Two leads, each with a round jacket of 2.8 mm, leave a small motor side by side, 8 mm apart. Each passes a groove in a metal cover that is screwed down on the motor's flat face. The groove is 4.8 mm wide, 4.6 mm deep and 6 mm long, and opens at its inner end into a space 5 mm deep. We need a piece that fills the groove, keeps out anything over 1 mm, stops a pull on the lead from reaching the plugs inside, and eases the bend where the jacket comes out. Leads are changed as complete units, with this piece already on them. The place is dry and indoors. 3,000 a year.

Since it is changed with its lead, the piece is moulded in nitrile rubber straight round the jacket. That leaves no gap at the 2.8 mm bore and needs no separate fitting.

The middle block is 5.2 x 5.0 mm and as long as the groove. It is 0.4 mm larger each way, so screwing down the cover squeezes it tight.

Inside the cover a flange 7 mm wide and 2 mm long catches behind the groove, with 1.1 mm of overlap on each side. A pull on the lead then ends at the metal. With leads 8 mm apart, two flanges still have 1 mm between them. The flange is 5 mm high, as deep as the space.

Outside, a round tail 5.5 mm long, narrowing from 4.6 to 4.45 mm, supports the jacket where it starts to bend. The block's edges have R0.5.

The model, in CadQuery:

```python
"""Grommet. Flange, block and tail, moulded on the lead's jacket."""

import cadquery as cq

CABLE_D = 2.8
COVER_WALL = 1
NOSE_L = 5
SEAT_W = 4.8
SEAT_DEPTH = 4.6
SEAT_L = NOSE_L + COVER_WALL
GROMMET_SQUEEZE, GROMMET_R, GROMMET_FLANGE, GROMMET_TAIL = 0.4, 0.5, (7, 2), (4.6, 4.45, 5.5)  # flange: width, length; tail: both diameters, length

(flange_w, flange_l), (root_d, tip_d, tail_l), high = GROMMET_FLANGE, GROMMET_TAIL, SEAT_DEPTH + GROMMET_SQUEEZE

flange = cq.Workplane("XY").rect(flange_w, high).extrude(-flange_l).edges("|Z").fillet(GROMMET_R)
block = cq.Workplane("XY").rect(SEAT_W + GROMMET_SQUEEZE, high).extrude(SEAT_L).edges("|Z").fillet(GROMMET_R)
tail = cq.Solid.makeCone(root_d / 2, tip_d / 2, tail_l, pnt=cq.Vector(0, 0, SEAT_L))

grommet = (
    flange.union(block)
    .union(tail)
    .faces("<Z")
    .workplane(origin=(0, 0, 0))
    .hole(CABLE_D)
)

result = grommet
```
